A robot's forearm carries its wrist and two wrist motors, and leaves a 50 mm way free along its roll axis for tool lines; 3,000 a year, in coolant mist. With x from the roll hub's end face and z sideways from the axis, the hub offers an 80 mm spigot 3 mm long, eight M5 screws and a 4 mm dowel on a 60 mm circle, and loads the joint with up to 610 N m. The wrist bolts on at x 310 with M6 at (y, z) (±30, 62) and (-4, 107.5) and dowels at (-43, 68) and (43, 70); its shafts, in 22 mm seals, lie at (-26.5, 91) and (17.5, 94). The 54 mm square motors fill x 24 to 138 at y ±27.5, z 67 and 72, on a gear case that needs a seat at z 39, x 154 to 189, with three M5 at x 179, y 0 and ±26, and 4 mm dowels between them at y ±13. Two 9 mm cables enter through a 25 mm seal at x 37, and a removable cover will follow this part's rim.

Motors and tool lines can't share the axis, so the beam runs beside it. A root flange on the axis sweeps over into a trough that holds the motors, and the way for the lines stays open alongside.

This shape, with pads and bosses inside, suits sand casting on one core. A356 keeps it light with walls of 4.5 mm. The root is 20 to 22 mm thick at the screws, because the M5 threads go 15.5 mm deep: the tilting moment pulls up to 4 x 610 / (8 x 0.06) = 5.1 kN on one screw.

The trough is open toward the cover, so the motor pack can be lowered in as a unit. The rim climbs 8° toward the wrist, where the floor rises, so the walls there stay over 60 mm deep. A 12 mm bulkhead closes the end and holds both shaft seals. The gear case's seat has a dowel hole and a slot, so the distance between dowels may vary. Its pad is 35 mm long, from x 154 to 189, and carries the case's whole foot; a pad that started at x 157 would leave 3 mm of the foot without support.

CAD program (build123d, mm):

```python
"""Forearm. x runs along the roll axis and is 270 at the hub's end face, where the brief counts from 0; y and z are the brief's."""

import math
from collections import namedtuple
from functools import cache
from build123d import *

X, Y, Z = Vector(1, 0, 0), Vector(0, 1, 0), Vector(0, 0, 1)
FIT = True  # a step of a bore that is finished to IT7 and has a lead-in
Holes = namedtuple("Holes", "kind d depth way at sink sink_d", defaults=(0, 0))  # kind: clear, tap, tap through, ream, plain
Bore = namedtuple("Bore", "way at steps cored", defaults=(0,))  # steps: (diameter, depth[, FIT])
Flat = namedtuple("Flat", "way at length width stock")
Pocket = namedtuple("Pocket", "way at length width radius stock")
Slot = namedtuple("Slot", "way at along width length depth")
Hypoid = namedtuple("Hypoid", "teeth starts pitch pinion_r offset flanks inner outer")  # flanks: the pinion's two pressure angles


def on(point, way):
    """The plane through a point that looks along way."""
    across = Y if abs(way.X) > 0.9 else X
    return Plane(point, x_dir=across - way * across.dot(way), z_dir=way)


def polar(radius, angle):
    return radius * math.cos(math.radians(angle)), radius * math.sin(math.radians(angle))


def spots(centre, way, places):
    return tuple(tuple(on(centre, way).from_local_coords(place)) for place in places)


def bolt_circle(centre, way, diameter, count, first=0, omit=()):
    return spots(centre, way, [polar(diameter / 2, first + 360 * k / count) for k in range(count) if k not in omit])


PITCH = {3: 0.5, 4: 0.7, 5: 0.8, 6: 1, 8: 1.25, 10: 1.5, 16: 2}  # ISO 261 coarse
CLEAR = {3: 3.4, 4: 4.5, 5: 5.5, 6: 6.6, 8: 9, 10: 11, 16: 18}  # ISO 273
SINK = {3: 6, 4: 8, 5: 10, 6: 11, 8: 15, 10: 18}
LEAD_IN = 0.5
STOCK = 3  # on cast faces that are machined
DRAFT = 2
DOWEL, DOWEL_HOLE, DOWEL_SLOT = (4, 12), 7, 6  # diameter and length; depth of its hole; length of its slot
MARK = (2, 1.5)


def dowel_holes(centre, way, places, depth=DOWEL_HOLE):
    return Holes("ream", DOWEL[0], depth, way, spots(centre, way, places))


def dowel_slot(way, at, datum, depth=DOWEL_HOLE):
    """For a dowel that only clocks a piece. It points at the dowel or pilot that locates the piece, so that their distance may scatter"""
    return Slot(way, at, (Vector(datum) - Vector(at)).normalized(), DOWEL[0], DOWEL_SLOT, depth)


def hole_and_slot(centre, way, places, depth=DOWEL_HOLE):
    hole, slot = spots(centre, way, places)
    return dowel_holes(centre, way, places[:1], depth), dowel_slot(way, slot, hole, depth)


def zero_mark(way, at):
    return Holes("plain", *MARK, way, [at])


SEALS = {"J1": (50, 72, 8), "J4": (80, 100, 10), "J5": (65, 77, 5), "J6": (75, 85, 6), "Liner": (56, 66, 5), "Wheel": (12, 18, 4), "Pinion": (12, 22, 7)}
HYPOIDS = {"J4": Hypoid(41, 2, 5, 8.5, 30, (29, 29), 106, 128), "J5": Hypoid(45, 2, 4, 7, 26.5, (29, 29), 74, 92), "J6": Hypoid(22, 3, 4, 6, -17.5, (29.5, 26.5), 50, 65)}
J4_BOLT_CIRCLE, J4_BOLTS = 60, 8
HUB_DOWEL_AT = polar(J4_BOLT_CIRCLE / 2, 67.5)
GROMMET_HOLE = 25
ROOT_X, ROOT_T, ROOT_R, BULKHEAD_X, WRIST_X, WAIST = 267, 22, 59, 568, 580, 72
FOREARM_ROWS = [(260, 61, 29, 123), (340, 64, 29, 125), (420, 65, 29, 127), (502, 59, 36, 128), (586, 52, 52, 127)]  # x, half height, floor, crown
FOREARM_WALL = 4.5
LID_SLOPE = ((272, 82), (316, 124))
SEAM_RISE = 8  # the seam climbs with the floor, so that the casting's walls are still over 60 deep at the wrist
SEAM = on((ROOT_X, 0, WAIST), Z.rotate(Axis.Y, -SEAM_RISE))
LID_BOSS = 15
LID_PLACES = [(x, s * y) for x, y in ((14, 54), (167, 59), (279, 45)) for s in (-1, 1)]
LID_TAPS = Holes("tap", 4, 12, SEAM.z_dir, spots(SEAM.origin, SEAM.z_dir, LID_PLACES))
HOLLOW = 50  # the clear way for tool lines through J4 and J6
WRIST_MOTOR_X = 408
PLATE_T = 16
GEAR_CASE_Z = 39
GEAR_CASE_X = WRIST_MOTOR_X + PLATE_T
SHAFT_AT = {"J5": (-HYPOIDS["J5"].offset, 91), "J6": (-HYPOIDS["J6"].offset, 94)}  # y, z
WRIST_PLACES, WRIST_DOWELS = [(-30, 62), (30, 62), (-4, 107.5)], [(-43, 68), (43, 70)]
CASE_FOOT_X, CASE_FOOT_Y, CASE_FOOT_DOWELS = GEAR_CASE_X + 25, (-26, 0, 26), (-13, 13)
CABLE_PORT = Holes("plain", GROMMET_HOLE, 25, -Z, [(307, 0, 12)], 18.5, GROMMET_HOLE + 6)
GEAR_CASE_HOLES = Holes("clear", 5, 12, -Z, [(CASE_FOOT_X, y, GEAR_CASE_Z - 12) for y in CASE_FOOT_Y], 6)
WRIST_PINS = dowel_holes((WRIST_X, 0, 0), X, WRIST_DOWELS)
FOREARM_CUTS = {
    "seam": [Flat(SEAM.z_dir, SEAM.from_local_coords((158, 0)), 330, 140, STOCK), LID_TAPS],
    "cover side": [Pocket(Z, (BULKHEAD_X - 8, 0, 56.5), 16, 85, 7, 60), Pocket(Z, (GEAR_CASE_X + 18, 0, GEAR_CASE_Z), 46, 96, 9, STOCK),
                   *hole_and_slot((CASE_FOOT_X, 0, GEAR_CASE_Z), Z, [(0, y) for y in CASE_FOOT_DOWELS], 4.5)],
    "inner side": [GEAR_CASE_HOLES, CABLE_PORT, zero_mark(-Z, (ROOT_X + 4, 0, 1 - ROOT_R))],
    "root": [Flat(-X, (ROOT_X, 0, 8), 130, 140, 6), Bore(-X, (ROOT_X, 0, 0), [(80, 3, FIT), (HOLLOW, ROOT_T + 4)]),
             Holes("tap", 5, 15.5, -X, bolt_circle((ROOT_X + 3, 0, 0), -X, J4_BOLT_CIRCLE, J4_BOLTS)), dowel_holes((ROOT_X + 3, 0, 0), -X, [HUB_DOWEL_AT[::-1]], 8)],
    "wrist end": [Flat(X, (WRIST_X, 0, 85), 110, 72, 4), *(Bore(X, (WRIST_X, *at), [(SEALS["Pinion"][1], 8, FIT), (14, 12)]) for at in SHAFT_AT.values()),
                  Holes("clear", 6, 12, X, [(WRIST_X, *at) for at in WRIST_PLACES]), WRIST_PINS],
}


def half_section(points):
    """A closed outline of (radius, z), to revolve about Z."""
    with BuildSketch(Plane.XZ) as sketch:
        with BuildLine():
            Polyline(*points, close=True)
        make_face()
    return sketch.sketch


def hull_path(circles):
    """Where a band round circles (u, v, radius), taken anticlockwise, meets each, passes its middle, and leaves it."""
    leave = [math.atan2(b[1] - a[1], b[0] - a[0]) - math.acos((a[2] - b[2]) / math.dist(a[:2], b[:2])) for a, b in zip(circles, [*circles[1:], circles[0]])]
    arcs = []
    for k, (u, v, radius) in enumerate(circles):
        wrap = (leave[k] - leave[k - 1]) % math.tau
        arcs.append([(u + radius * math.cos(leave[k - 1] + wrap * t), v + radius * math.sin(leave[k - 1] + wrap * t)) for t in (0, 0.5, 1)])
    return arcs


def hull(plane, circles):
    """A section of arcs and their tangents."""
    arcs = hull_path(circles)
    with BuildSketch(plane) as sketch:
        with BuildLine():
            for arc, following in zip(arcs, [*arcs[1:], arcs[0]]):
                ThreePointArc(*arc)
                Line(arc[2], following[0])
        make_face()
    return sketch.sketch


def oblong(u0, u1, v0, v1, radius):
    return [(u1 - radius, v1 - radius, radius), (u0 + radius, v1 - radius, radius), (u0 + radius, v0 + radius, radius), (u1 - radius, v0 + radius, radius)]


def hole_steps(holes):
    """Diameters and depths of one hole, from its mouth."""
    steps = [(holes.sink_d or SINK[holes.d], holes.sink)] if holes.sink else []
    if holes.depth:
        steps.append((CLEAR[holes.d] if holes.kind == "clear" else holes.d, holes.depth))
    if holes.kind == "tap":
        steps.append((holes.d - PITCH[holes.d], holes.depth + 2 * PITCH[holes.d]))
    if holes.kind == "ream":
        steps.append((holes.d - 0.2, holes.depth + 1))
    return steps


def bore_line(bore):
    line, top = [(0, 0)], 0
    for d, depth, *fit in bore.steps:
        line += [(d / 2 + LEAD_IN, -top), (d / 2, -top - LEAD_IN)] if fit else [(d / 2, -top)]
        line.append((d / 2, -depth))
        top = depth
    return [*line, (0, -top)]


def slot_mouth(slot):
    with BuildSketch(Plane(slot.at, x_dir=slot.along, z_dir=slot.way)) as mouth:
        SlotOverall(slot.length, slot.width)
    return mouth.sketch


def machine(*features):
    """Cuts flats, pockets, slots, bores and holes in the part that is being built."""
    for feature in features:
        if isinstance(feature, Holes):
            with Locations(*(on(point, feature.way) for point in feature.at)):
                for d, depth in hole_steps(feature):
                    Cylinder(d / 2, depth, align=BELOW, mode=Mode.SUBTRACT)
        elif isinstance(feature, Bore):
            revolve(on(feature.at, feature.way) * half_section(bore_line(feature)), Axis(feature.at, feature.way), mode=Mode.SUBTRACT)
        elif isinstance(feature, Slot):
            extrude(slot_mouth(feature), feature.depth, dir=-feature.way, mode=Mode.SUBTRACT)
        elif isinstance(feature, Pocket):
            floor = hull(on(feature.at, feature.way), oblong(-feature.length / 2, feature.length / 2, -feature.width / 2, feature.width / 2, feature.radius))
            extrude(floor, feature.stock + 1, dir=feature.way, mode=Mode.SUBTRACT)
        else:
            with Locations(on(feature.at, feature.way)):
                Box(feature.length, feature.width, feature.stock + 1, align=ABOVE, mode=Mode.SUBTRACT)


def all_of(cuts):
    return [feature for side in cuts.values() for feature in side]


def keep_between(plane, start, end, parting=0, reach=200):
    """Trims the part to start..end along the plane's x, with both ends drafted away from the parting."""
    lean = reach * math.tan(math.radians(1.2))
    with BuildSketch(plane) as lozenge:
        Polygon((start, parting), (start + lean, parting - reach), (end - lean, parting - reach), (end, parting), (end - lean, parting + reach), (start + lean, parting + reach), align=None)
    extrude(lozenge.sketch, 2 * reach, both=True, mode=Mode.INTERSECT)


ABOVE, BELOW = (Align.CENTER, Align.CENTER, Align.MIN), (Align.CENTER, Align.CENTER, Align.MAX)


def bevel(low, high, wall):
    """Takes off what lies over a slope from one (x, z) up to another."""
    (x0, z0), (x1, z1) = sorted((low, high))
    split(bisect_by=Plane((x0, 0, z0), z_dir=(z0 - z1, 0, x1 - x0)).offset(-wall), keep=Keep.BOTTOM)


def screw_slots(plane, places, width):
    """A slot from each of the cover's screws out through the side."""
    with BuildSketch(plane) as slots:
        with Locations(*((x, y + math.copysign(8, y)) for x, y, *_ in places)):
            SlotCenterToCenter(16, width, rotation=90)
    return slots.sketch


@cache
def forearm_body(wall):
    """The skin of forearm and cover together, or the room in it."""
    with BuildPart() as body:
        sections = []
        for x, half, floor, crown in FOREARM_ROWS:
            side = [(half - 13.5, floor + 12, 12), (half - 12, WAIST, 12), (half - 19.5, crown - 23, 18)]
            circles = [*side, (0, crown - 60, 60), *((-y, z, r) for y, z, r in side[::-1])]
            sections.append(hull(Plane.YZ.offset(x), [(y, z, r - wall) for y, z, r in circles]))
        loft(sections)
        bevel(*LID_SLOPE, wall)
    return body.part


@cache
def forearm_skin():
    with BuildPart() as skin:
        with BuildSketch(Plane.XZ):  # the root flange sweeps into the beam
            with BuildLine():
                heel = Polyline((ROOT_X + 120, 34), (ROOT_X + 120, 50), (ROOT_X - 7, 50), (ROOT_X - 7, -ROOT_R), (ROOT_X + ROOT_T - 2, -ROOT_R))
                ThreePointArc(heel @ 1, (ROOT_X + 54, 2), heel @ 0)
            make_face()
        extrude(amount=ROOT_R + 5, both=True)
        extrude(hull(Plane.YZ.offset(ROOT_X - 7), [(0, 0, ROOT_R - 1), (ROOT_R - 9.4, WAIST, 10), (9.4 - ROOT_R, WAIST, 10)]), 130, dir=X, mode=Mode.INTERSECT)
        with BuildSketch(Plane.XY.offset(31)):  # the open channel for the tool lines
            with Locations((ROOT_X + ROOT_T + 3, 0)):
                RectangleRounded(200, 80, 14, align=(Align.MIN, Align.CENTER))
        extrude(amount=-100, taper=-DRAFT, mode=Mode.SUBTRACT)
        add(forearm_body(0))
        keep_between(Plane.XZ, ROOT_X - 5, WRIST_X + STOCK, WAIST)
        split(bisect_by=SEAM.offset(STOCK), keep=Keep.BOTTOM)
    return skin.part


@cache
def forearm_room():
    with BuildPart() as room:
        add(forearm_body(FOREARM_WALL))
        keep_between(Plane.XZ, ROOT_X + ROOT_T, BULKHEAD_X - 2, WAIST)
        extrude(screw_slots(Plane.XY.offset(WAIST), LID_TAPS.at, LID_BOSS - 1), 60, taper=-1.2, mode=Mode.SUBTRACT)
        extrude(screw_slots(Plane.XY, LID_TAPS.at, LID_BOSS - 1), WAIST, mode=Mode.SUBTRACT)
        with Locations((GEAR_CASE_X + 17.5, 0, GEAR_CASE_Z + STOCK)):  # pad of the gear case, under its whole foot
            Box(35, 84, 20, align=BELOW, mode=Mode.SUBTRACT)
    return room.part


with BuildPart() as forearm:
    add(forearm_skin())
    add(forearm_room(), mode=Mode.SUBTRACT)
    machine(*all_of(FOREARM_CUTS))

result = forearm.part
```
